A servo at a robot's hip bends the knee through this crank. Four per robot, 20 a year.

Datum: the servo's axis, y along the crank, z outward. The horn's face is at z 11. It is 20.5 across, with a boss 8 × 2 and eight M2 threads on a 16 mm circle. The pin to the next link is parallel to the axis at y 47. It runs in two flanged bearings (4 × 9 × 4, flange 10.3 × 1) with a 4 mm spacer between them, and the joint must lie between z −7 and 5.

The servo's housing fills the space below z 11 out to 22 mm from the axis. The crank swings from 75° above forward to 30° below. Below this swing stands a fixed bar; the corner that the crank comes closest to is 33 mm from the axis, 39° below forward, around z 0.

Stall torque is 4.1 N m, and the pin force reaches 180 N either way.

Horn and pin joint lie in different planes, with the housing between them, so the crank is joggled. The hub is a 12 mm thick arm from z 12 outward, with a 1 mm pad down to the horn. From y 23.5, just past the housing's 22 mm, it steps inward to an eye between z −7 and 5.

At the bottom of the swing, the fixed bar's corner comes within 33 × sin 9° = 5 mm of the crank's centreline. I waist the inboard part to 9 mm there, so it passes.

The eye is 18 mm across. Both bearing seats are reamed in one pass so that they line up. One flange recess is 0.4 mm deeper, so the pin clamps the inner rings and spacer and not the plastic.

It is solid ABS, printed on its outer face with support under the eye. At 20 a year, milling this joggle would cost far more than printing it.

The model, in build123d:

```python
"""Crank. Joggled round the housing, so that its eye lies inboard, in the plane of the pin joint."""

import math
from build123d import *

CRANK = 47
HORN_D = 20.5
HORN_T = 2
HORN_CIRCLE = 16
PILOT_D = 8
PILOT_H = 2
LAND = 3.5
M2_HOLE = 2.3
M2_BORE = 4.2
BEARING = (4, 9, 4, 10.3)
IDLER_BEARING = (4, 16, 5, 18)
KNEE_BEARING, YAW_BEARING = (4, 11, 4, 12.5), (4, 13, 5, 15)  # bearings of other joints, not in this crank
PRESS = 0.02
LEAD_IN = 0.3
SEAT_D = BEARING[1] - PRESS
BEARING_W, FLANGE_T = BEARING[2], 1  # flanges and pin hold each bearing in; the grip only takes up play
PAIR_PLAY = 0.4
FLANGE_RECESS, IDLER_RECESS, KNEE_RECESS, YAW_RECESS = (sizes[3] + 0.3 for sizes in (BEARING, IDLER_BEARING, KNEE_BEARING, YAW_BEARING))
WASHER_T = 1
SERVO_FACE = 9
HORN_FACE = SERVO_FACE + HORN_T
LINK_T = 12
LINK_IN = HORN_FACE + WASHER_T
LINK_W = 15
HUB_R = 12.5
EYE_R = 9
SHANK_T = 14
EYE_BEVEL, CRANK_JOGGLE, JOGGLE_RELIEF, CRANK_WAIST = 2, (23.5, 41), 5, (32, 9)  # waist: where, and how wide
LINK_OUT, EYE_IN, EYE_OUT = LINK_IN + LINK_T, -SHANK_T / 2, LINK_T - SHANK_T / 2  # z limits of the hub's arm and of the eye
CUT = Mode.SUBTRACT


def rod(at, along, d, length, mode=Mode.ADD):
    with Locations(Plane(at, z_dir=along)):
        Cylinder(d / 2, length, align=(Align.CENTER, Align.CENTER, Align.MIN), mode=mode)


def bore(at, along, d, depth):
    rod(at, along, d, depth, CUT)


def screw_hole(seat, along, hole, head, sunk, depth=LAND + 1):
    """A clearance hole from a screw head's seat, and the counterbore behind it."""
    bore(seat, along, hole, depth)
    bore(seat, -Vector(along), head, sunk)


def outline(plane, points, radius=0):
    with BuildSketch(plane) as s:
        Polygon(*points, align=None)
        if radius:
            fillet(s.vertices(), radius)
    return s.sketch


def polar(r, degrees):
    return r * math.cos(math.radians(degrees)), r * math.sin(math.radians(degrees))


def horn_holes(turn=45):
    return [polar(HORN_CIRCLE / 2, turn + 90 * k) for k in range(4)]


def led_bore(at, along, d, depth):
    """A bore with a lead-in chamfer at its mouth."""
    bore(at, along, d, depth)
    with Locations(Plane(at, z_dir=along)):
        Cone(d / 2 + LEAD_IN, d / 2 - LEAD_IN, 2 * LEAD_IN, align=(Align.CENTER, Align.CENTER, Align.MIN), mode=CUT)


def bearing_seat(at, along, depth, d=SEAT_D, recess=FLANGE_RECESS, sunk=FLANGE_T):
    """A reamed bore behind a recess for the flange."""
    bore(at, along, recess, sunk)
    led_bore(Vector(at) + Vector(along) * sunk, along, d, depth - sunk)


def bearing_seats(x, y, z0, z1, d=SEAT_D, recess=FLANGE_RECESS):
    bearing_seat((x, y, z0), (0, 0, 1), z1 - z0, d, recess)
    bearing_seat((x, y, z1), (0, 0, -1), BEARING_W, d, recess, FLANGE_T + PAIR_PLAY)


def arm_face(length):
    """The crank seen along its pivots: hub, bar and eye."""
    with BuildSketch() as s:
        Circle(HUB_R)
        Rectangle(LINK_W, length, align=(Align.CENTER, Align.MIN))
        with Locations((0, length)):
            Circle(EYE_R)
        fillet([v for v in s.vertices() if abs(abs(v.X) - LINK_W / 2) < 0.01], 12)
    return s.sketch


def arm_hub():
    """The pad that lies on the horn, with its pilot bore and four screws."""
    rod((0, 0, HORN_FACE), (0, 0, 1), HORN_D, WASHER_T)
    led_bore((0, 0, HORN_FACE), (0, 0, 1), PILOT_D + 0.3, PILOT_H + 0.2)
    for x, y in horn_holes():
        screw_hole((x, y, HORN_FACE + LAND), (0, 0, -1), M2_HOLE, M2_BORE, LINK_T)


(start, stop), reach = CRANK_JOGGLE, CRANK + EYE_R
side = [(-HUB_R, LINK_IN), (start, LINK_IN), (start, 0), (start + 2 * JOGGLE_RELIEF, EYE_IN), (reach, EYE_IN), (reach, EYE_OUT - EYE_BEVEL), (reach - EYE_BEVEL, EYE_OUT),
        (stop, EYE_OUT), (stop - JOGGLE_RELIEF, LINK_IN + 2), (start, LINK_OUT), (-HUB_R, LINK_OUT)]
with BuildPart() as p:
    extrude(Pos(0, 0, EYE_IN) * arm_face(CRANK), LINK_OUT - EYE_IN)
    extrude(outline(Plane.YZ, side), HUB_R, both=True, mode=Mode.INTERSECT)
    for k in (-1, 1):  # the waist passes the fixed bar at the bottom of the swing
        bore((k * (CRANK_WAIST[1] / 2 + EYE_R), CRANK_WAIST[0], SERVO_FACE), (0, 0, -1), 2 * EYE_R, SERVO_FACE - EYE_IN)
    arm_hub()
    bearing_seats(0, CRANK, EYE_IN, EYE_OUT)

result = p.part
```
